We need the outer longitudinal member of a mobile robot's lower frame, one on each side. It holds the outer bearing of a driven wheel.

Datum: the axle line is x = 0, the member's top face z = 0.

- A bearing block with a foot of 140 × 38 mm stands on top at x = 0, held by two M8 bolts at x = ±52.5 on the centre line.
- Cross members, 30 mm wide, lie on top at x = ±232 and hold the member down.
- Two 30 × 30 mm ties butt against its inner side at x = −265 and +232, centred 45 mm below the top.

The floor pushes the wheel up, so the block pulls upward with 1.6 kN. The axle's end should move less than 0.5 mm. Nothing may hang more than 75 mm below the top face. Dry indoor use. Six a year.

The load acts between two supports 464 mm apart and pulls up through two bolts of 0.8 kN each. That bends the member with 0.8 kN × 179.5 mm, about 144 N m.

Strength is easy; stiffness decides. A 30 × 30 slotted profile (3.7 cm⁴) would give about 1.2 mm at the bearing. A 30 × 60 on edge (25 cm⁴) gives under 0.2 mm, at 17 MPa, and stays within the 75 mm.

The profile's slots do the rest. The top one takes the bearing's bolts and the cross members' brackets at any x, so the axle can be set square. On the side, the lower of two slots lies 45 mm down, level with the ties. No hole needs drilling.

It is 6063-T6 stock sawn square to 530 mm. It runs from the front tie's outer face at x = −280 to x = 250, just past the rear cross member.

The model, in OpenSCAD:

```openscad
// Lower rail, drawn about its own middle, which lies at x = -15, 30 mm below the top face.
// Its length, the brief's x, runs along z here; the brief's upward z is x here.

$fn = 96;
eps = 0.01;

GRID = 30;
HALF = GRID / 2;
SLOT_MOUTH = 8.2;
SLOT_WIDE = 16.5;
SLOT_LIP = 2.1;
SLOT_SIDE = 5;
SLOT_DEEP = 9.2;
SLOT_FLOOR = 8;
CORE_HOLE = 6.8;
PROFILE_R = 2;
// the hollow between the two cores of a 30 x 60
VOID_WIDE = 18;
VOID_NECK = 9;
VOID_WALL = 2.2;
LOWER_RAIL_L = 530;

// The points, followed by their mirror image across the y axis in reverse order.
function mirrored(points) = concat(
    points,
    [for (i = [len(points) - 1 : -1 : 0]) [-points[i][0], points[i][1]]]
);

// One slot, across the face and into it.
module slot() {
    polygon(mirrored([
        [SLOT_MOUTH / 2, -eps],
        [SLOT_MOUTH / 2, SLOT_LIP],
        [SLOT_WIDE / 2, SLOT_LIP],
        [SLOT_WIDE / 2, SLOT_SIDE],
        [SLOT_FLOOR / 2, SLOT_DEEP]
    ]));
}

// The hollow between two cores.
module core_void() {
    upper = mirrored([
        [VOID_WIDE / 2, SLOT_FLOOR / 2],
        [VOID_NECK / 2, SLOT_FLOOR / 2 + (VOID_WIDE - VOID_NECK) / 2],
        [VOID_NECK / 2, HALF - VOID_WALL]
    ]);
    polygon(concat(upper, [for (p = upper) -p]));
}

// 30 x 30 (one cell) or 30 x 60 (two cells, the wide side along x).
module profile_section(cells) {
    difference() {
        offset(r = PROFILE_R)
            square([cells * GRID - 2 * PROFILE_R, GRID - 2 * PROFILE_R], center = true);

        for (k = [0 : cells - 1])
            translate([GRID * (k - (cells - 1) / 2), 0]) {
                for (a = [0, 180])
                    rotate(a) translate([0, -HALF]) slot();
                circle(d = CORE_HOLE);
            }

        for (a = [90, -90])
            rotate(a) translate([0, -cells * HALF]) slot();

        if (cells == 2)
            core_void();
    }
}

length = LOWER_RAIL_L;
cells = 2;

linear_extrude(height = length, center = true)
    profile_section(cells);
```
